A slotted brass contact loses grip as it warms and ages, so we want a spring round its four fingers to press them on the pin. It sits in a groove 12.4 across at the bottom, 6.4 wide and 0.3 deep. The contact outside the groove is 13 across, with a chamfered tip 12.2 across, and the spring goes on over that tip.

Each time a plug goes in, the fingers move out by 0.25 each, so the groove grows to 12.9. The bore round the contact is 14.3, and the spring must fit inside it with the pin in. Air inside the connector can be damp. We build 20,000 connectors a year with one of these in each.

The spring has to open a little many times, in a narrow gap. That suits a thin C-shaped band of spring steel, stamped flat and curled, with nickel plating against damp.

It is 6 wide, which leaves 0.4 of play along the groove. At 0.46 thick it is about 13.8 across with a pin in, inside the 14.3 bore. Fitted, its inside is 12.36 across, at the groove's bottom. It is curled 12 degrees further than that, so it presses on all four fingers.

The band wraps 300 degrees. It reaches every finger, yet the gap lets it spread over the 13 mm contact when it is fitted. Opening evenly by 0.5 on the diameter changes the bending stress by about 206,000 × 0.23 × (1/6.41 − 1/6.66) = 280 MPa, modest for spring steel. Each end finishes in a straight 0.6 mm leg.

The part in CadQuery (millimetres):

```python
"""Earth spring."""

import cadquery as cq

EARTH = (10, 21)
SLEEVE_WALL = 1.5
GROOVE_DEPTH = 0.3
CLIP_T, CLIP_WIDTH, CLIP_WRAP, CLIP_LEG = 0.46, 6, 300, 0.6


def band(r0, r1, z0, z1, arc=360):
    """A plain ring, or a sector of one."""
    return (
        cq.Workplane("XZ")
        .polyline([(r0, z0), (r1, z0), (r1, z1), (r0, z1)])
        .close()
        .revolve(arc, (0, 0), (0, 1))
    )


def clip_radius(pin):
    return pin / 2 + SLEEVE_WALL - GROOVE_DEPTH - 0.02


pin = EARTH[0]
radius = clip_radius(pin)

clip = band(radius, radius + CLIP_T, -CLIP_WIDTH / 2, CLIP_WIDTH / 2, arc=CLIP_WRAP)

# a straight leg runs on from each end of the band
leg = cq.Workplane("XY").box(CLIP_T, CLIP_LEG, CLIP_WIDTH)
x = radius + CLIP_T / 2
start_leg = leg.translate((x, -CLIP_LEG / 2, 0))
end_leg = leg.translate((x, CLIP_LEG / 2, 0)).rotate((0, 0, 0), (0, 0, 1), CLIP_WRAP)

result = clip.union(start_leg).union(end_leg)
```
